- A steering cylinder hangs on a steel support rod, held at each end in a forged 6061-T6 arm. This part sits between rod and arm and protects the aluminium.
- Datum: the mouth of the arm's seat, which is 22 mm in diameter and 24 mm deep. A 12.2 mm hole continues through its flat floor.
- Rod: 15.875 mm diameter. Its shoulder, bevelled at the edge to 15.675 mm, stops 20 mm inside the mouth, and an M12 stud goes on through the arm to a nut.
- The nut takes 60 Nm, which pulls the shoulder towards the seat's floor with about 25 kN.
- The rod also bends, with an estimated 145 Nm, reversing as the boat steers.
- It must stay in the arm when a dealer pulls the rod out.
- Salt spray; the seat is assembled with sealing compound.
- Two per cylinder, so 4,000 a year.

The rod's shoulder is a narrow ring of about 76 mm². Under 25 kN it presses with 330 MPa, more than the 276 MPa at which 6061-T6 yields. A steel cup with a 4 mm floor takes that pressure and hands it to the arm over 243 mm², which is 103 MPa.

17-4PH yields at 860 MPa and stands salt spray. The cup's 3 mm wall also spreads the rod's bending over a 22 mm seat instead of a 16 mm one.

The outside is 22.05 mm, a 0.05 mm press fit, so the insert stays put when the rod comes out. A slim taper at the floor end starts it in the seat. It is 23.8 mm long, so it bottoms in the seat with its mouth 0.2 mm below the arm's face. The 15.93 mm bore lets the rod slide in with little play, and a 1.5 mm lead-in guides it.

It is turned from bar, with outside, socket and floor in one chucking, so that the shoulder seats square.

The part in build123d (millimetres):

```python
"""Arm insert; z = 0 is its own mouth, 0.2 mm inside the mouth of the arm's seat, and z runs towards the seat's floor."""

from build123d import *

ARM_HOLE = 12.2
INSERT_SEAT, INSERT_GRIP = (22, 24), 0.05  # a steel insert in the boss takes the support rod's shoulder and its bending
INSERT_L, INSERT_FLOOR, SUPPORT_BORE = 23.8, 4, 15.93
INSERT_BORE = [(SUPPORT_BORE + 1, 0), (SUPPORT_BORE, 1.5), (SUPPORT_BORE, INSERT_L - INSERT_FLOOR), (ARM_HOLE, INSERT_L - INSERT_FLOOR)]
INSERT_LEAD = [(INSERT_SEAT[0] - 0.6, INSERT_L), (INSERT_SEAT[0] + INSERT_GRIP, INSERT_L - 1.2)]


def turned(*profile):
    """A body of revolution about z, from (diameter, z) points."""
    with BuildPart() as body:
        with BuildSketch(Plane.XZ):
            Polygon(*[(d / 2, z) for d, z in profile], align=None)
        revolve(axis=Axis.Z)
    return body.part


result = turned(*INSERT_BORE, (ARM_HOLE, INSERT_L), *INSERT_LEAD, (INSERT_SEAT[0] + INSERT_GRIP, 0))
```
